- Holds one end of a 14 × 51 fuse link and conducts its 32 A. Fuses are pushed in and pulled out square to the seat, by hand.
- Datum: a flat copper seat, and the clip's centre on it.
- Fuse: end caps 14.3 mm in diameter and 13 mm long. Its axis lies 10.5 mm above the seat.
- Two clips hold each fuse, 37.5 mm apart, so each is centred 0.25 mm from the middle of its cap.
- Room: a cover 18.5 mm above the seat; a moulded wall 11.5 mm to one side of the fuse's axis.
- The grip must last through repeated fuse changes and stay firm when warm.
- Dry indoor site.
- Four fuse ways a box, 3,000 boxes: 24,000 clips a year.

A clip that carries current and must spring back calls for hardened beryllium copper. I stamp it from 0.6 mm strip and silver plate it. The bends at base and throat have 1.8 mm inside radii, three thicknesses, because hard strip cracks on tighter ones.

- **Grip:** the jaws are 13.6 mm apart inside, so a 14.3 mm cap spreads each by 0.35 mm. That gives 3 × 128,000 × 0.216 × 0.35 / 11³ = 22 N a jaw.
- **Snap:** above the cap's middle the jaws close to about 12.4 mm, which holds the fuse in. The flared mouth is 15 mm wide and guides the cap.
- **Width:** 12 mm stays on the 13 mm cap. Two jaws give 14.4 mm², or 2.2 A/mm².
- **Fixing:** one 4 mm rivet through the base. Its 2.4 mm head still clears the cap by 0.35 mm.

The jaws end 17.1 mm up, 1.4 mm under the cover.

CAD program (OpenSCAD, mm):

```openscad
// Fuse clip.

$fn = 96;
eps = 0.01;

RIVET_HOLE = 4.1;
FUSE_D = 14.3;
FUSE_LIFT = 10.5;
CLIP_T = 0.6;
CLIP_W = 12;

function reversed(list) = [for (i = [len(list) - 1 : -1 : 0]) list[i]];

function mirrored(half) = concat(half, [for (p = reversed(half)) [-p.x, p.y]]);

function unit(v) = v / norm(v);

// Arc of radius r that rounds the corner b between a and c.
function corner_arc(a, b, c, r) =
    let (
        u = unit(a - b),
        v = unit(c - b),
        turn = acos(-(u * v)),
        centre = b + unit(u + v) * r / cos(turn / 2),
        start = b + u * r * tan(turn / 2) - centre,
        a0 = atan2(start.y, start.x),
        sweep = sign(cross(b - a, c - b)) * turn,
        steps = ceil($fn * turn / 360)
    )
    [for (i = [0 : steps]) centre + r * [cos(a0 + sweep * i / steps), sin(a0 + sweep * i / steps)]];

// An open path with its inner corners rounded.
function rounded(path, radii) = [
    path[0],
    for (k = [1 : len(path) - 2])
        each corner_arc(path[k - 1], path[k], path[k + 1], radii[k - 1]),
    path[len(path) - 1]
];

// Sheet to the left of these points, with the given inside radii.
module folded(points, t, z0, z1, radii) {
    n = len(points);
    normals = [for (i = [0 : n - 2])
        let (d = unit(points[i + 1] - points[i])) [-d.y, d.x]];
    other = [for (i = [0 : n - 1])
        let (a = normals[max(i - 1, 0)], b = normals[min(i, n - 2)])
        points[i] + (a + b) * t / (1 + a * b)];
    left = [for (k = [1 : n - 2]) cross(normals[k - 1], normals[k]) > 0];
    line_radii = [for (k = [0 : n - 3]) radii[k] + (left[k] ? t : 0)];
    other_radii = [for (k = [0 : n - 3]) radii[k] + (left[k] ? 0 : t)];

    translate([0, 0, z0])
        linear_extrude(height = z1 - z0)
            polygon(concat(rounded(points, line_radii), reversed(rounded(other, other_radii))));
}

r = FUSE_D / 2 + CLIP_T;
pinch = 0.35;
lean = 12;
wrap = 17;
flare = 30;
reach = r / cos((lean + wrap) / 2);
belly = [reach * cos((wrap - lean) / 2) - pinch, FUSE_LIFT + reach * sin((wrap - lean) / 2)];
throat = [belly.x - 3.5 * sin(wrap), belly.y + 3.5 * cos(wrap)];
jaw = [
    [throat.x + 3 * sin(flare), throat.y + 3 * cos(flare)],
    throat,
    belly,
    [belly.x - belly.y * tan(lean), 0]
];
radii = [3 * CLIP_T, FUSE_D / 2, 3 * CLIP_T];

difference() {
    rotate([90, 0, 0])
        folded(reversed(mirrored(jaw)), CLIP_T, -CLIP_W / 2, CLIP_W / 2, concat(radii, reversed(radii)));
    translate([0, 0, -eps])
        cylinder(d = RIVET_HOLE, h = CLIP_T + 2 * eps);
}
```
